On a servo motor's pulley the toothed core is too thin to hold clamping screws, so it needs a collar. The core has a plain seat 29.96 across and 16 long, starting at the shaft's shoulder, and the collar is bonded there. Beyond the seat come teeth 33.6 across, and the collar's end face must guide the edge of the belt that runs on them.

The core has 5.3 mm cross holes, 10.9 from the shoulder, at four places a quarter turn apart. M5 screws go through them, one onto the key and one onto the 19 mm shaft. They keep the pulley from sliding; torque goes through the core and its key. The motor's face is 1.5 behind the shoulder, and the pulley turns at 3000 rpm. 60,000 are needed each year.

With torque kept in the core, this part only has to hold screw threads and guide a belt. It is a plain ring of 6061-T6, turned from tube, so little metal goes into chips.

The bore is 30, which leaves 0.02 a side for adhesive on the core's seat. At 40 outside, the wall is 5 thick and gives an M5 screw six turns of thread. The same diameter puts the end face 3.2 above the teeth, enough to catch the belt's edge. The ring is 16 long, like the seat, so that face meets the start of the teeth.

All four places are tapped, although only two get screws. That keeps the ring symmetrical, and it can be bonded on in any quarter turn. The edges are chamfered by 0.3.

CAD program (build123d, mm):

```python
"""Pulley hub."""

from build123d import *

PULLEY_HUB_D = 40
PULLEY_HUB_L = 16
PULLEY_SEAT_D = 30
PULLEY_SCREW_Z = -10.9
UNDER_Z = (Align.CENTER, Align.CENTER, Align.MAX)

with BuildPart() as hub:
    Cylinder(PULLEY_HUB_D / 2, PULLEY_HUB_L, align=UNDER_Z)
    Hole(PULLEY_SEAT_D / 2)
    chamfer(hub.edges().filter_by(GeomType.CIRCLE), 0.3)
    with Locations((0, 0, PULLEY_SCREW_Z)):
        for turn in ((0, 90, 0), (90, 0, 0)):
            Cylinder(2.5, 2 * PULLEY_HUB_D, rotation=turn, mode=Mode.SUBTRACT)

result = hub.part
```
